Design the standby key for a centrifuge's front panel. It is lit from behind and should glow, so that staff see from across the room that the machine has power.

The difficulty is the angle. The key moves along the stem of a switch, but the panel's front crosses that axis obliquely: 29.3° away from square, its upper side further out, and about 7° sideways, its right side further in, to follow the panel's bow. The key's face should lie parallel to the panel and stand out about 2 mm.

Take the tip of the stem as datum. The stem is Ø3.5, and the switch's body begins 7 mm below the tip. The panel's outer face cuts the axis about 1 mm above the tip; its wall is 3 mm thick. The opening, seen along the axis, is an oval of 15.6 × 13.6 mm, with the short way up the slope.

Travel is 0.3 mm at 2.5 N, and the switch returns the key. It must not be possible to pull it out. Wiped with 70% ethanol; 3,000 a year.

The key has to move along one direction and look as if it belonged to another. Its sides therefore run along the switch's axis, as an oval of 15 × 13 mm with 0.3 mm of play in the opening. Its top is cut off obliquely at 29.3°, parallel to the panel. A cut at 32° would miss that by 2.7°, and the key would stand out 0.8 mm further at its upper edge than at its lower.

I mould it in pale ABS. Sides and top are only 1.2 mm thick, so that light from behind shows through. The sides taper by about 1° for release.

A flange all round would not work here. The key ends 4 mm below the stem's tip, and at its lower edge that is still within the panel's sloping wall. Only the upper edge reaches well behind the wall, so a single catch sits there, 1.6 mm wide and projecting 2 mm.

In the middle a boss with a Ø3.44 socket is pressed 4 mm down over the Ø3.5 stem. It stays 3 mm clear of the switch's body, ten times the travel. Above the socket the boss is cored.

The part in CadQuery (millimetres):

```python
"""Standby key. The stem's tip is at z = -5; z points out along the stem, y up the slope and x to the right."""

import math
import cadquery as cq

SLOPE = 29.3
KEY_Z = (-9, 2)
KEY_SKIRT, CATCH = -5, 1.5  # the catch: height of its top, and its reach less 0.5
STANDBY_SIZE = (15, 13)
STANDBY_TOP = -2
CONTROL_Z = -16
KEY_STEM_D = 3.5
KEY_STEM_H = 11


def key_socket(top):
    """The boss that is pressed on a tactile switch's stem of 3.5."""
    bore = KEY_STEM_D / 2 - 0.03
    bore_top = CONTROL_Z + KEY_STEM_H
    core = 1.3 - 0.1 * (bore_top - KEY_Z[0]) / (top - KEY_Z[0])
    return (
        cq.Workplane("XZ")
        .polyline([
            (bore, KEY_Z[0]),
            (2.8, KEY_Z[0]),
            (3, top),
            (1.2, top),
            (core, bore_top),
            (bore, bore_top),
        ])
        .close()
        .revolve(360, (0, 0, 0), (0, 1, 0))
    )


def standby_body(inset):
    """Its sides run along the switch's stem; its top is cut obliquely, at SLOPE, to follow the panel's front."""
    x, y = [size / 2 - inset for size in STANDBY_SIZE]
    z = KEY_Z[0] - 1
    body = (
        cq.Workplane("XY", origin=(0, 0, z))
        .ellipse(x, y)
        .workplane(offset=STANDBY_TOP + 8 - z)
        .ellipse(x - 0.3, y - 0.3)
        .loft(ruled=True)
    )
    slope = math.radians(SLOPE)
    front = cq.Plane(
        origin=(0, 0, STANDBY_TOP),
        xDir=(math.cos(slope), 0, -0.12),
        normal=(0.12, -math.sin(slope), math.cos(slope)),
    )
    above = cq.Workplane(front).workplane(offset=-inset).rect(60, 60).extrude(30)
    return body.cut(above)


# a catch behind the panel
catch = (
    cq.Workplane("XY", origin=(0, 0, KEY_Z[0]))
    .center(-1, STANDBY_SIZE[1] / 2)
    .rect(1.6, 2 * CATCH + 1)
    .extrude(KEY_SKIRT - KEY_Z[0], taper=1)
)

below = cq.Workplane("XY", origin=(0, 0, KEY_Z[0])).rect(40, 40).extrude(-5)

key = (
    standby_body(0)
    .union(catch)
    .cut(standby_body(1.2))
    .union(key_socket(STANDBY_TOP + 3).intersect(standby_body(0.6)))
    .cut(below)
)

result = key
```
